The tilt lock and the operator's handle of a pouring ladle sit on the tail of its tilt shaft. The hub carries them and passes their torque to the shaft.

- Shaft tail: 39.9 mm diameter, 75 mm long, behind a shoulder (datum, distances rearward).
- Key: 12 × 8 × 63 mm with round ends, mid-length, its top 23 mm from the axis.
- Opposite the key at 37.5 mm, the shaft has a 7.5 mm hole, 6 mm deep, for an M10 dog-point screw against pull on the handle.
- Two 10 mm plates are welded round the hub, at 6 to 16 mm and 70 to 80 mm. The handle's flange lies flat on the rear one, at 80 mm.
- Other lock parts keep outside a radius of 52 mm.
- Torque: 90 N m by hand; 1,125 N m when a falling ladle strikes the lock.
- Yearly need: 60.

The blow on the lock decides this part. At the key it is 1,125 N m / 21 mm = 54 kN, on a flank 51 mm long and 3.9 mm high: about 270 MPa. S355 bears that, and it welds to the two plates, so the hub is turned from it, bored to 40 mm and broached.

At 60 mm outside there are 6.7 mm of steel left over the keyway, which is cut right through and 0.3 mm deeper than the key's top. The wall opposite is 10 mm, enough thread for the M10 screw that holds the hub lengthwise.

The hub is 75 mm long, as the shaft's tail, and so ends 5 mm inside the rear plate. The weld there lies in the recess, and the handle's flange still sits flat.

The part in build123d (millimetres):

```python
"""Lock hub. z runs forward along the shaft's axis: the shaft's shoulder is at z = -135, the hub's rear end at z = -210. The keyway looks to +x, the screw to -x."""

from build123d import *

EDGE = 1
NOSE_X = 262
TAIL_D = 40
TAIL_X = -135
SHAFT_REAR = -210
KEY_W = 12
KEY_H = 8
KEY_DEPTH = 5
LOCK_HUB_D = 60
LOCK_HUB_REAR = SHAFT_REAR
FORK_HUB_END = 363
KEY_X = ((NOSE_X + FORK_HUB_END) / 2, (TAIL_X + SHAFT_REAR) / 2)
UP = (Align.CENTER, Align.CENTER, Align.MIN)
CUT = Mode.SUBTRACT


def outline(points, radii=None):
    """A closed sketch through the points; radii rounds the corners named by their number."""
    face = Face(Wire.make_polygon(points))
    for k, radius in (radii or {}).items():
        face = face.fillet_2d(radius, [min(face.vertices(), key=lambda v: (Vector(v) - Vector(points[k])).length)])
    return face if face.normal_at().Z > 0 else -face


def half_section(outside, inside=None, edge=EDGE, own=None):
    """Half the section of a turned piece. Both lists hold (diameter, from z, to z); every outer corner is chamfered.
    own gives a corner, as (diameter, z), a size of its own: an outer one its chamfer, an inner one its radius."""
    inside, own = inside or [(0, outside[0][1], outside[-1][2])], own or {}
    names = [(d, z) for d, *ends in outside for z in ends] + [(d, z) for d, *ends in inside for z in ends][::-1]
    corners, points, radii = [Vector(d / 2, z) for d, z in names], [], {}
    for name, before, here, after in zip(names, corners[-1:] + corners, corners, corners[1:] + corners[:1]):
        a, b = before - here, after - here
        size = own.get(name, min(edge, 0.4 * a.length, 0.4 * b.length))
        if size and here.X and b.cross(a).Z > 0:
            points += [here + a.normalized() * size, here + b.normalized() * size]
        else:
            if own.get(name):
                radii[len(points)] = size
            points.append(here)
    return Plane.XZ * outline(points, radii)


def rod_at(start, way, d, length, mode=Mode.ADD):
    with Locations(Plane(start, z_dir=way)):
        Cylinder(d / 2, length, align=UP, mode=mode)


SET_SCREW_X = KEY_X[1]


def keyed_hub(outside, bore, start, end):
    with BuildPart() as part:
        revolve(half_section([(outside, start, end)], [(bore, start, end)]), Axis.Z)
        with Locations((0, 0, start)):
            Box(keyway_top(bore), KEY_W, end - start, align=(Align.MIN, Align.CENTER, Align.MIN), mode=CUT)
    return part.part


def keyway_top(bore):
    return bore / 2 + KEY_H - KEY_DEPTH + 0.3


with BuildPart() as part:
    add(keyed_hub(LOCK_HUB_D, TAIL_D, LOCK_HUB_REAR, TAIL_X))
    rod_at((0, 0, SET_SCREW_X), (-1, 0, 0), 10, LOCK_HUB_D, CUT)

result = part.part
```
